Please design the upper half of a recliner drive's gearbox; 200,000 a year. x runs from the clevis pin along the screw, and z = 0 is the joint through the screw's axis.

The lower half spans x 16 to 84, y -50 to 24.5. Its motor side is a 32 mm radius about (48, -18), from which a side slants at 36° to the front. It has a sealing lip 1.5 high, 1.5 to 3 mm inside its outline, broken at the clevis, at the screw at y -44.7 and from x 75 on, and 2.8 mm pilot holes at (20, ±14), (36.5, ±15), (78, 19.5), (78, -27) and (45, -44.7).

Together you enclose:
- clevis neck 18 x 24, its flange at x 19 to 23.5 reaching z 17.5
- bush, 20.5 diameter, x 23.7 to 26.3
- brake drum, 24.4 diameter, x 29.5 to 43.1, with 4 mm ears to y ±16
- wheel, 33.1 diameter, x 43.5 to 52.5
- worm, 9.8 diameter, upright at (48, -19), its tip at z 6.5
- bearing, 35 diameter, x 57 to 68
- from x 71.3, a rail (y -21 to -3.5, z 16.5) with a 3 mm cross slot at x 78, and a guard (y 4 to 13.5, z 14)

The bearing passes 1,500 N to the clevis, either way, half through you. Grease must stay in.

The cover carries 750 N from bearing to clevis and closes round everything on the spindle. Glass-filled nylon, injection moulded, gives all the seats in one shot. Every seat opens toward the joint, so the mould needs no slides.

Bearing and clevis flange both reach 17.5 mm. With 0.5 mm of air and a 3 mm wall, the roof stands at 21 mm. Ribs on both sides of the bearing take the thrust at about 5 MPa, and lengthwise ribs stiffen them.

The screw heads sit in pockets at z = 14.5, so a 25 mm tapping screw reaches 10.5 mm into the lower half. At the front the joint face is cut back by 0.3 mm. The two front screws therefore clamp rail and guard before the halves meet. A moulded key lies in the rail's cross slot and takes its pull. A groove 2 mm deep receives the lip. With a lip that ends at x 75, the 0.3 mm gap opens the gear room to the outside along the slanting side, and grease can leak there. The groove therefore runs on along that side and the front to the rail's opening. The lower half's designer is asked to run the lip on in it to y -21.3, still 1.5 mm high and 1.5 to 3 mm inside the outline; without that lip the leak stays. Across the gap the two overlap by 1.2 mm, and the lip keeps 0.2 mm of air above it even if the front screws close the gap. It ends 0.3 mm short of the rail, about the air that the draft of the rail's seat leaves there anyway.

CAD program (CadQuery, mm):

```python
"""Gearbox cover."""

import math
import cadquery as cq

DRAFT, FINE_DRAFT = 1, 0.5
FIT = 0.1  # a side, where a moulding locates another piece
DRUM_D = 24.4
DRUM_X = 29.5
DRUM_L = 13.6
DRUM_EAR = (16, 4, 3)
THRUST_BEARING = (10, 35, 11, 17.5)  # 6300: bore, outside, width, inner ring
BOX_X0, BOX_X1, BOX_TOP, BOX_HALF, WALL = 16, 84, 24.5, 21, 3
MOTOR_X = 48
LOBE_Y, LOBE_R, SLANT, BOX_CORNERS, BOX_EDGE_R = -18, 32, 36, (3.5, 6, 8), 2
RIM_W, RIM_H = 1.5, 0.8  # round the rail's opening
BAND, ROOF_DROP = (-19.5, 9.5), 4.5  # the cover's flat band, and its fall to either side
COVER_SCREWS = [(20, 14), (20, -14), (36.5, 15), (36.5, -15), (78, 19.5), (78, -27), (45, -44.7)]
CLEAR_D = 3.9
HEAD_POCKET_D = 7.4
HEAD_SEAT = 14.5
BOSS_D = 7.4
RIB = 2
LIP_H = 1.5
SADDLE_X = 36.5
SADDLE_T = 2.5
BUSH_D = 20.5
SHOULDER_X, LEAD_IN, END_PLAY = 68, 0.6, 0.2  # the load pushes the bearing against its rear rib, and its play lies in front
BEARING_X, SEAT_END = SHOULDER_X - THRUST_BEARING[2], SHOULDER_X + END_PLAY
SOCKET_X, SOCKET_GRIP, JAW_GAP = 71, 0.03, 0.3  # the front screws clamp rail and guard across this gap
KEY_X = 78
KEY_W = 3
MOTOR_FACE = -28
CLEVIS_HALF = 12
NECK_HALF = 9
FLANGE_X = 23.5
RAIL_BACK = -21
RAIL_LIP = -3.5
RAIL_HALF = 16.5
RAIL_WALL = 1.5
GUARD_EDGE = 4
GUARD_CREASE = 8.2
GUARD_BACK = 13.5
GUARD_HALF = 14
GUARD_MOUTH = 11.7
GUARD_CHAMFER = 1.8
NUT_R = 9.5


def tan(degrees):
    return math.tan(math.radians(degrees))


def polar(radius, degrees):
    return radius * math.cos(math.radians(degrees)), radius * math.sin(math.radians(degrees))


def both_sides(half):
    """An outline from its half on one side of the sketch's first axis."""
    return half + [(u, -v) for u, v in reversed(half) if v]


def corners(x0, x1, y0, y1):
    return [(x0, y0), (x1, y0), (x1, y1), (x0, y1)]


def shrunk(points, inset):
    """A convex outline with every side moved in by inset."""
    moved = []
    for (ax, ay), (bx, by), (cx, cy) in zip(points[-1:] + points[:-1], points, points[1:] + points[:1]):
        before, after = math.hypot(bx - ax, by - ay), math.hypot(cx - bx, cy - by)
        ux, uy = (bx - ax) / before, (by - ay) / before
        vx, vy = (cx - bx) / after, (cy - by) / after
        step = math.copysign(inset, inset * (ux * vy - uy * vx)) / (1 + ux * vx + uy * vy)
        moved.append((bx - step * (uy + vy), by + step * (ux + vx)))
    return moved


def drafted(points, height, angle=DRAFT):
    """A prism on a convex outline; its walls lean in by angle as they leave the sketch's plane."""
    foot = cq.Wire.makePolygon([cq.Vector(x, y, 0) for x, y in points], close=True)
    head = cq.Wire.makePolygon([cq.Vector(x, y, height) for x, y in shrunk(points, height * tan(angle))], close=True)
    return cq.Solid.makeLoft([foot, head], True)


def drafted_pins(points, z, radius, height, angle):
    """Round pins that stand on height z, with the same lean."""
    top = radius - height * tan(angle)
    return cq.Compound.makeCompound([cq.Solid.makeCone(radius, top, height, cq.Vector(x, y, z)) for x, y in points])


def gearbox_outline(inset=0):
    r_rear, r_front, r_slant = BOX_CORNERS
    nx, ny = polar(1, SLANT - 90)  # square to the slanting side
    slant_x = BOX_X1 - r_slant
    slant_y = LOBE_Y + (LOBE_R - r_slant - nx * (slant_x - MOTOR_X)) / ny
    rounds = [
        (slant_x, slant_y, r_slant, SLANT - 90, 0),
        (BOX_X1 - r_front, BOX_TOP - r_front, r_front, 0, 90),
        (BOX_X0 + r_rear, BOX_TOP - r_rear, r_rear, 90, 180),
        (MOTOR_X, LOBE_Y, LOBE_R, 180, SLANT + 270),
    ]
    outline = cq.Workplane("XY").moveTo(MOTOR_X + nx * (LOBE_R - inset), LOBE_Y + ny * (LOBE_R - inset))
    for x, y, radius, a0, a1 in rounds:
        arc = [polar(radius - inset, a) for a in (a0, (a0 + a1) / 2, a1)]
        start, middle, end = [(x + u, y + v) for u, v in arc]
        outline = outline.lineTo(*start).threePointArc(middle, end)
    return outline.close()


def cover_form(inset):
    """The cover's outside, or with the wall as inset its inside."""
    top, low, high = BOX_HALF - inset, LOBE_Y - LOBE_R - 1, BOX_TOP + 1
    roof = (
        cq.Workplane("YZ")
        .polyline([(low, -1), (high, -1), (high, top - ROOF_DROP), (BAND[1], top), (BAND[0], top), (low, top - ROOF_DROP)])
        .close()
        .extrude(BOX_X1 + 1)
        .edges("|X and >Z")
        .fillet(12 - inset)
    )
    form = gearbox_outline(inset).extrude(BOX_HALF + 1, taper=DRAFT).intersect(roof)
    if not inset:
        form = (
            form.edges()
            .filter(lambda e: e.BoundingBox().zmin > 1 and not (e.geomType() == "LINE" and e.Length() > 60))
            .fillet(BOX_EDGE_R)
        )
    return form


def gearbox_room():
    """The hollow of the cover, between its ribs and bosses"""
    seat_r, cheek, stop = THRUST_BEARING[1] / 2, NECK_HALF + FIT + RIB + 0.2, FLANGE_X + FIT + SADDLE_T
    (rear_x, rear_y), (_, saddle_y), (front_x, _) = COVER_SCREWS[0:5:2]
    ribs = [corners(FLANGE_X + FIT, stop, -cheek, cheek)]  # takes the clevis's push
    for s in (1, -1):
        ribs += [corners(BOX_X0, stop, s * (NECK_HALF + FIT), s * cheek), corners(BOX_X0, FLANGE_X - FIT, s * (cheek - 1), s * rear_y)]
        ribs += [corners(rear_x, SADDLE_X, s * saddle_y - RIB / 2, s * saddle_y + RIB / 2)]
    ribs += [corners(SADDLE_X - SADDLE_T / 2, SADDLE_X + SADDLE_T / 2, -saddle_y, BOX_TOP), corners(DRUM_X + 0.5, DRUM_X + DRUM_L - 0.5, -RIB / 2, RIB / 2)]
    ribs += [corners(BEARING_X - WALL, BEARING_X, -seat_r - 1.8, BOX_TOP), corners(SEAT_END, SOCKET_X + 0.3, RAIL_BACK - RIB, BOX_TOP)]
    cradle = [-seat_r - 0.8, -7, 7, seat_r + 0.8]
    ribs += [corners(BEARING_X - 1, SEAT_END + 1, y - RIB / 2, y + RIB / 2) for y in cradle]
    rail_y = (RAIL_BACK + RAIL_LIP) / 2
    rail_ribs = [(RAIL_BACK - RIB, RAIL_BACK + 0.5), (rail_y - RIB / 2, rail_y + RIB / 2), (RAIL_LIP - 0.5, RAIL_LIP + 1.7),
                 (GUARD_EDGE - 2.2, GUARD_EDGE + 0.5), (GUARD_BACK, GUARD_BACK + 2.7)]
    ribs += [corners(SOCKET_X, BOX_X1, *span) for span in rail_ribs] + [corners(KEY_X - KEY_W / 2, KEY_X + KEY_W / 2, RAIL_BACK, RAIL_LIP)]
    ribs += [corners(front_x - 2.5, BOX_X1, GUARD_BACK + 1, BOX_TOP), corners(front_x - 2.5, BOX_X1, COVER_SCREWS[5][1], RAIL_BACK - 1)]
    room = cover_form(WALL)
    for rib in ribs:
        room = room.cut(drafted(rib, -MOTOR_FACE, -FINE_DRAFT))
    room = room.cut(drafted_pins(COVER_SCREWS, 0, BOSS_D / 2, -MOTOR_FACE, -FINE_DRAFT))
    return room.cut(drafted_pins(COVER_SCREWS, HEAD_SEAT - RIB, HEAD_POCKET_D / 2 + 1.4, BOX_HALF, -DRAFT))


def rail_socket(lean, play):
    """The opening that takes rail and guard, with a lug in each slot between them."""
    return both_sides([
        (RAIL_BACK - play - lean, 0), (RAIL_BACK - play, RAIL_HALF + play), (RAIL_LIP + play, RAIL_HALF + play),
        (RAIL_LIP + 0.3, NUT_R), (GUARD_EDGE - 0.3, NUT_R), (GUARD_EDGE - play, GUARD_MOUTH + play), (GUARD_CREASE, GUARD_HALF + play),
        (GUARD_BACK - GUARD_CHAMFER + play, GUARD_HALF + play), (GUARD_BACK + play, GUARD_HALF - GUARD_CHAMFER), (GUARD_BACK + play + lean, 0)])


def gearbox_rim():
    """The cover's half of the raised frame round the rail's opening."""
    return drafted(corners(BOX_X1 - RIB, BOX_X1 + RIM_H, RAIL_BACK - RIM_W, GUARD_BACK + RIM_W + 0.3), RAIL_HALF + RIM_W)


def gearbox_seats():
    """What the cover closes round: clevis neck, hub bush, brake drum, 6300 bearing, rail and guard."""
    seat_r, drum_r = THRUST_BEARING[1] / 2, DRUM_D / 2 + FIT / 2
    ear_r, ear_w, ear_l = DRUM_EAR
    bores = [(FLANGE_X - FIT, FLANGE_X + 4, BUSH_D / 2), (DRUM_X - FIT, DRUM_X + DRUM_L, drum_r), (BEARING_X, SEAT_END, seat_r)]
    socket = rail_socket(0.3, -SOCKET_GRIP)
    # lead-in for the guard
    mouth = drafted([p for p in socket if p[0] > 0], 1.1, -20).moved(cq.Plane.named("YZ", (BOX_X1 + RIM_H - 1, 0, 0)).location)
    # the key that takes the rail's pull
    w = (KEY_W - FIT) / 2
    key = (
        cq.Workplane("XZ", origin=(KEY_X, RAIL_LIP + 1, RAIL_HALF - RAIL_WALL))
        .polyline([(0.4 - w, 0), (w - 0.4, 0), (w, 0.3), (w + 0.03, RIB), (-w - 0.03, RIB), (-w, 0.3)])
        .close()
        .extrude(RAIL_LIP - RAIL_BACK + 2)
    )
    seats = (
        cq.Workplane("YZ", origin=(SHOULDER_X, 0, 0))
        .polyline(socket)
        .close()
        .extrude(BOX_X1 + 2 - SHOULDER_X)
        .union(mouth)
        .intersect(drafted(corners(SOCKET_X, BOX_X1 + 5, -30, 30), BOX_HALF))
        .cut(key)
        .union(drafted(corners(BOX_X0 - 1, BOX_X0 + WALL + 1, -NECK_HALF - FIT, NECK_HALF + FIT), CLEVIS_HALF + FIT))
        .union(drafted(corners(DRUM_X - FIT, DRUM_X + ear_l + FIT, -ear_r - 0.5, ear_r + 0.5), ear_w / 2 + FIT / 2, FINE_DRAFT))
    )
    for x0, x1, radius in bores[1:]:
        seats = seats.union(drafted(corners(x0 - LEAD_IN, x1 + LEAD_IN, -radius - LEAD_IN, radius + LEAD_IN), 2 * LEAD_IN, 30))
    for x0, x1, radius in [*bores, (BEARING_X - 4, SOCKET_X + 0.7, seat_r - 3.4)]:
        seats = seats.union(cq.Workplane("YZ", origin=(x0, 0, 0)).circle(radius).extrude(x1 - x0))
    return seats


def gearbox_lip(play, height):
    """The lap that keeps the grease in"""
    x, y = COVER_SCREWS[6]
    gaps = [
        corners(0, FLANGE_X, -17.5 + play, 17.5 - play),
        corners(BOX_X1 - 9 + play, BOX_X1, RAIL_BACK - 0.3 + play, 30),  # the slanting side's lap runs on to the rail
        corners(x - 3 + play, x + 3 - play, y - 6, y + 6),
    ]
    lip = gearbox_outline(WALL / 2 - play).extrude(height).cut(gearbox_outline(WALL + play).extrude(height))
    for gap in gaps:
        lip = lip.cut(cq.Workplane("XY").polyline(gap).close().extrude(height))
    return lip


def cover_skin():
    """The cover before it is hollowed, with its screw pockets."""
    slots = (
        cq.Workplane("XY", origin=(0, 0, HEAD_SEAT))
        .pushPoints([(x - 5, y) for x, y in COVER_SCREWS[:2]])
        .slot2D(10 + HEAD_POCKET_D, HEAD_POCKET_D)
        .extrude(10, taper=-DRAFT)
    )
    return (
        cover_form(0)
        .union(gearbox_rim())
        .cut(drafted_pins(COVER_SCREWS[2:], HEAD_SEAT, HEAD_POCKET_D / 2, 10, -DRAFT))
        .cut(slots)
        .cut(drafted_pins(COVER_SCREWS, 0, CLEAR_D / 2, BOX_HALF, -FINE_DRAFT))
    )


jaw_gap = (
    cq.Workplane("XY")
    .polyline(corners(SOCKET_X + 1, BOX_X1 + 2, LOBE_Y - LOBE_R, BOX_TOP + 1))
    .close()
    .extrude(JAW_GAP)
)

cover = (
    cover_skin()
    .cut(gearbox_room())
    .cut(gearbox_seats())
    .cut(gearbox_lip(0.15, LIP_H + JAW_GAP + 0.2))  # clears the lip even with the front gap closed
    .cut(jaw_gap)
)

result = cover
```
